Two thrust bearings let a drawbar turn while a piston rod pulls it without turning. This part encloses them and joins them to the rod. The stack is 14 mm in diameter and 14 mm long: a bearing, a 4 mm collar and a second bearing. An M16 × 1 ring closes it from the front and sets the end play; the stack starts 6.5 mm behind this part's front face.

The rod behind has an M4 nose 6 mm long and a flat shoulder. Everything slides 5 mm inside a cylinder neck of 21 mm bore, whose edge lies 7 mm behind the front face when the piston is back and the jaws are shut. Until the jaws are fitted, a spring holds the piston 0.5 mm further back. A 2 mm hook wrench must still reach the part there. The pull is 291 N at most; 300 are made a year.

I turn a closed cup from free-cutting steel, 19 mm outside, so it keeps 1 mm from the neck all round. Its length is 27.5 mm: 20.5 mm to the end of the bearing stack, then a 7 mm floor. The floor holds the rod's M4 nose with 1 mm to spare in front of it.

The bearings sit in a 14.4 mm bore. Ahead of it are 4.5 mm of M16 × 1 thread and a 2.5 mm relief, where the threading tool runs out. At the relief the wall is 1.4 mm thick. Less the wrench's cross hole, its 72 mm² carries 291 N at about 4 MPa, so the thin wall is no concern.

A 2 mm cross hole for the wrench lies 5.75 mm from the front, through the relief. With the jaws shut it ends 0.25 mm ahead of the neck's edge. Without them the spring draws it 0.25 mm under that edge, and the wrench can't enter: as drawn, the part misses this need. The hole must move 0.5 mm forward, to 5.25 mm from the front; it then ends 0.25 mm ahead of the edge even without the jaws, and cuts only the last 0.25 mm of the thread. To tighten a cup as drawn with the cylinder assembled, push the rod 1 mm forward, against about 40 N, and hold it there. The finish is blackened.

The part in CadQuery (millimetres):

```python
"""Pivot cup."""

import cadquery as cq

EDGE = 0.5  # chamfer on outer edges
LEAD = 0.3  # lead-in of small seats
THRUST_H = 5
CUP_X, CUP_D, CUP_L = 59, 19, 27.5
RING_M, CUP_THREAD, CUP_RELIEF, CUP_RELIEF_D, CUP_SEAT_D = 16, 4.5, 2.5, 16.2, 14.4
HOOK_HOLE_D, HOOK_HOLE_Z = 2, CUP_THREAD + CUP_RELIEF / 2  # for a hook wrench; ahead of the cylinder's neck only once the jaws are fitted
PIVOT_X = CUP_X + 6.5  # the ring's face; behind it lie the bearing that pulls, the drawbar's collar, and the bearing that pushes
PIVOT_COLLAR_T = 4
PIVOT_COLLAR_X = PIVOT_X + THRUST_H
PIVOT_END = PIVOT_COLLAR_X + PIVOT_COLLAR_T + THRUST_H


def barrel(d, start, end, lead=LEAD):
    """One diameter, chamfered at both ends."""
    return [(d - 2 * lead, start), (d, start + lead), (d, end - lead), (d - 2 * lead, end)]


PIVOT_CUP = barrel(CUP_D, 0, CUP_L, EDGE)
CUP_SEAT_END = PIVOT_END - CUP_X
CUP_RELIEF_END = CUP_THREAD + CUP_RELIEF

# the cup's inside as (diameter, z), from the back to the mouth
CUP_BORE = [
    (4, CUP_L),
    (4, CUP_SEAT_END),
    (CUP_SEAT_D, CUP_SEAT_END),
    (CUP_SEAT_D, CUP_RELIEF_END + LEAD),
    (CUP_SEAT_D + 2 * LEAD, CUP_RELIEF_END),
    (CUP_RELIEF_D, CUP_RELIEF_END),
    (CUP_RELIEF_D, CUP_THREAD),
    (RING_M, CUP_THREAD),
    (RING_M, 0),
]

cup = (
    cq.Workplane("XZ")
    .polyline([(d / 2, z) for d, z in PIVOT_CUP + CUP_BORE])
    .close()
    .revolve(360, (0, 0, 0), (0, 1, 0))
)

hook_hole = (
    cq.Workplane("XZ", origin=(0, 0, HOOK_HOLE_Z))
    .circle(HOOK_HOLE_D / 2)
    .extrude(CUP_D, both=True)
)

result = cup.cut(hook_hole)
```
